At the rear of each rubber track a free wheel turns the belt round and takes its tension. Please design that wheel; we use 120 a year.

The belt is 47 mm wide. Its inner face must run at a radius of 65 mm. It carries round drive teeth 4 mm high at 15 mm pitch, and a central guide rib 6 mm wide and 8 mm high.

The wheel turns on two sealed bearings, 12 × 28 × 8, on a fixed axle. The bearings' outer faces stand 32 mm apart, centred on the belt. The fork beside them leaves 17 mm on one side of the belt's middle and 19 on the other.

Each run of the belt pulls with up to 700 N. Belt speed is 1.3 m/s. Expect mud, grit and water. The whole machine is too heavy, so save mass.

An idler drives nothing, so it needs no teeth. The belt's own teeth roll on a plain rim of 122 mm diameter, which puts the belt's inner face at 65 mm radius. A groove 7 mm wide and 4.5 mm deep takes the rib, with 0.5 mm clear at each side and below. It keeps the belt from walking off.

The wheel is 32 mm wide, flush with the bearings, and so clears the fork. Their seats are 27.98 mm for a light press and 8 mm deep, with a 24 mm bore between them that leaves a ledge for each ring.

Two belt runs load the hub with 1.4 kN. A solid disc would carry that many times over, so ten windows are milled through it. They leave spokes 4 mm thick over the full width, and a rim 8 mm thick, or 3.5 under the groove. Window corners have a 4.2 mm radius to suit an 8 mm cutter. The rest is turned from 6061 aluminium, and black anodising resists the grit.

The model, in CadQuery:

```python
"""Idler."""

import cadquery as cq

IDLER_R = 65
TOOTH = 4
RIB = 8
RIB_WIDTH = 6
SEAT_6001 = 27.98
ROLLER_WIDTH = 32


def spoke_windows(hub, rim, count, spoke):
    start = cq.Workplane("XY").workplane(offset=-ROLLER_WIDTH)
    spokes = (
        start.polarArray((hub + rim) / 2, 0, 360, count)
        .rect(rim - hub + 2, spoke)
        .extrude(2 * ROLLER_WIDTH)
    )
    return (
        start.circle(rim)
        .circle(hub)
        .extrude(2 * ROLLER_WIDTH)
        .cut(spokes)
        .edges("|Z")
        .fillet(4.2)
    )


def runner(radius):
    """The blank of a wheel that runs on the track's teeth, on two 6001 bearings."""
    edge, groove, root = ROLLER_WIDTH / 2, RIB_WIDTH / 2 + 0.5, radius + TOOTH - RIB - 0.5
    seat, bore = SEAT_6001 / 2, 24 / 2
    return (
        cq.Workplane("XZ")
        .polyline([
            (seat, -edge + 0.5), (seat + 0.5, -edge),
            (radius - 1, -edge), (radius, -edge + 1),
            (radius, -groove), (root, -groove), (root, groove), (radius, groove),
            (radius, edge - 1), (radius - 1, edge),
            (seat + 0.5, edge), (seat, edge - 0.5),
            (seat, edge - 8), (bore, edge - 8), (bore, 8 - edge), (seat, 8 - edge),
        ])
        .close()
        .revolve(360, (0, 0, 0), (0, 1, 0))
    )


def make_idler():
    return runner(IDLER_R - TOOTH).cut(spoke_windows(23, IDLER_R - RIB - 4, 10, 4))


result = make_idler()
```
